- Joins a steering motor to a floating slider that turns a knife shaft. Torque 0.36 N m, both ways.
- Datum: the motor's mounting face, distances down.
- Motor: 5 mm shaft, 24 long, with a flat 2 mm from its axis; a 22 mm pilot stands 2 mm out of the face.
- Slider: a plastic block cut from a 25 mm circle, 17.9 wide, from 11.55 to 18.5. Ribs make its top 1.95 mm 19.6 wide. It must slide lengthways and not drop out.
- Knife shaft: 14 mm, rises through the slider to 9.0 at the top of its stroke. A 5.6 mm bore, 16 deep in its upper end, takes the end of the motor's shaft without touching it.
- Room: a 22 mm bore down to 9, then a 25.3 mm circle down to 20.
- A key can reach in from the side by a 4.5 mm hole at 5.5.
- Yearly need: 300.

The room sets the outline: a 21 mm hub inside the 22 mm bore, then a 25 mm body that begins at 9.5, half a millimetre below that bore's end. Both are concentric with the motor shaft, so the piece is turned and reamed from 6061 bar, and the slot is milled afterwards.

The slot is 18 mm wide and 7 high. Its top 2 mm widens to 20 mm, which makes a T. The slider's ribs hang in it with 0.8 mm of overlap a side, so the slider can't fall while the motor is lowered in.

A 15 mm room, 10 mm deep from below, lets the knife shaft rise with 0.5 mm to spare. That leaves 6 mm of hub round the motor shaft. An M4 set screw sits halfway up those 6 mm, level with the access hole, and bears on the shaft's flat, so the torque doesn't rely on friction alone.

The model, in CadQuery:

```python
"""Coupling. Hub of the steering's Oldham coupling; the slider floats along X in its T-slot. Origin: the underside"""

import cadquery as cq

M4 = 4
LEAD_IN = 0.3
AXLE_D = 5
COUPLING_D, COUPLING_H, COUPLING_HUB_D, COUPLING_HUB_H = 25, 9, 21, 7
COUPLING_SCREW_Z = 13
COUPLING_SCREW_ANGLE = 65
SLOT_W, SLOT_H, TEE_W, TEE_H, TANG_ROOM_D, TANG_ROOM = 18, 7, 20, 2, 15, 10

body, hub, top, e = COUPLING_D / 2, COUPLING_HUB_D / 2, COUPLING_H + COUPLING_HUB_H, LEAD_IN

t_slot = (
    cq.Workplane("YZ")
    .polyline([
        (-SLOT_W / 2, 0),
        (SLOT_W / 2, 0),
        (SLOT_W / 2, SLOT_H - TEE_H),
        (TEE_W / 2, SLOT_H - TEE_H),
        (TEE_W / 2, SLOT_H),
        (-TEE_W / 2, SLOT_H),
        (-TEE_W / 2, SLOT_H - TEE_H),
        (-SLOT_W / 2, SLOT_H - TEE_H),
    ])
    .close()
    .extrude(COUPLING_D, both=True)
)
tang_room = cq.Workplane("XY").circle(TANG_ROOM_D / 2).extrude(TANG_ROOM)
screw_hole = (
    cq.Workplane("YZ", origin=(0, 0, COUPLING_SCREW_Z))
    .circle(M4 / 2)
    .extrude(body)
    .rotate((0, 0, 0), (0, 0, 1), COUPLING_SCREW_ANGLE)
)

coupling = (
    cq.Workplane("XZ")
    .polyline([(0, 0), (body, 0), (body, COUPLING_H - e), (body - e, COUPLING_H), (hub, COUPLING_H), (hub, top - e), (hub - e, top), (0, top)])
    .close()
    .revolve(360, (0, 0, 0), (0, 1, 0))
    .cut(t_slot)
    .cut(tang_room)
    .faces(">Z")
    .workplane(origin=(0, 0, top))
    .cskHole(AXLE_D, AXLE_D + 2 * e, 90)
    .cut(screw_hole)
)

result = coupling
```
